- Squeezes a slit ring shut round the spindle of a dividing head, so that the spindle holds still during a cut. It is worked by hand at every division.
- Datum: the housing's rear face.
- Housing: M12 x 1.75 thread from the rear face to about 37 mm in, with an open chamber beyond.
- Ring: a flat-bottomed pocket, 13 mm wide, its floor 102 mm in.
- Handle: a round lever with an M12 x 1.25 stub 13.5 mm long and a 15 mm shoulder, standing square to the screw. It is up to 18 mm thick.
- The hand pushes with 150 N, 60 mm from the screw's axis.
- The handle must swing all round. A knob beside it stands 21 mm out from the rear face.
- The ring and spindle wear, so the screw must be able to go deeper.
- Oil inside, coolant outside. 400 a year.

The screw has to reach a pocket 102 mm deep through a thread in the outer wall. Its front 70 mm is therefore plain and 9.6 mm thick, which passes the M12 thread and enters the 13 mm pocket. Behind it, 32 mm of thread is engaged.

The hand gives 150 N x 0.06 m = 9 Nm, and 9 / (0.2 x 0.012) is about 3.8 kN of push. On the tip's 8.6 mm flat that is 65 MPa. Outside, 150 N x 0.037 m bends the 9.4 mm thread relief with 68 MPa, and 9 Nm twists it with 55 MPa. Free-cutting steel stands that and threads quickly.

The handle's axis lies 43 mm behind the housing, so an 18 mm handle passes the knob with 13 mm to spare. The head is 28 mm thick to hold the cross thread and the handle's flat seat. The 20 mm neck starts 9 mm off the housing, and that is the travel left for wear.

CAD program (CadQuery, mm):

```python
"""Clamp screw. z runs from the tip, at 0, out toward the handle; with the tip on the pocket's floor, the housing's rear face is at z = 102."""

from math import radians, tan
import cadquery as cq

DRILL_POINT = 140

HANDLE_THREAD = (12, 1.25)  # diameter, pitch
CLAMP_THREAD = (12, 70, 108)  # diameter, from z, up to z

# A turned outline (diameter, z)
CLAMP_SCREW = [
    (0, 0),
    (8.6, 0), (9.6, 0.5), (9.6, CLAMP_THREAD[1]),
    (CLAMP_THREAD[0], CLAMP_THREAD[1] + 1.2), (CLAMP_THREAD[0], CLAMP_THREAD[2] - 1.2), (9.6, CLAMP_THREAD[2]),
    (9.4, CLAMP_THREAD[2]), (9.4, 111),
    (19, 111), (20, 111.5), (20, 134),
    (26, 134), (28, 135), (28, 155), (26, 156),
    (0, 156),
]

screw = (
    cq.Workplane("XZ")
    .polyline([(d / 2, z) for d, z in CLAMP_SCREW])
    .close()
    .revolve(360, (0, 0), (0, 1))
)

# Tapped seat for the handle, counterbored, in the side of the head
d, pitch = HANDLE_THREAD
depth = 19
counterbore = (16, 3)
pilot_d, pilot_depth = round(d - pitch, 1), depth + 3 * pitch
point = pilot_d / 2 / tan(radians(DRILL_POINT / 2))

clamp_seat = (
    cq.Workplane("XZ", origin=(14, 0, 145))
    .polyline([
        (-pilot_depth - point, 0),
        (-pilot_depth, pilot_d / 2),
        (-depth, pilot_d / 2),
        (-depth, d / 2),
        (-counterbore[1], d / 2),
        (-counterbore[1], counterbore[0] / 2),
        (0.1, counterbore[0] / 2),
        (0.1, 0),
    ])
    .close()
    .revolve(360, (0, 0), (1, 0))
)

result = screw.cut(clamp_seat)
```
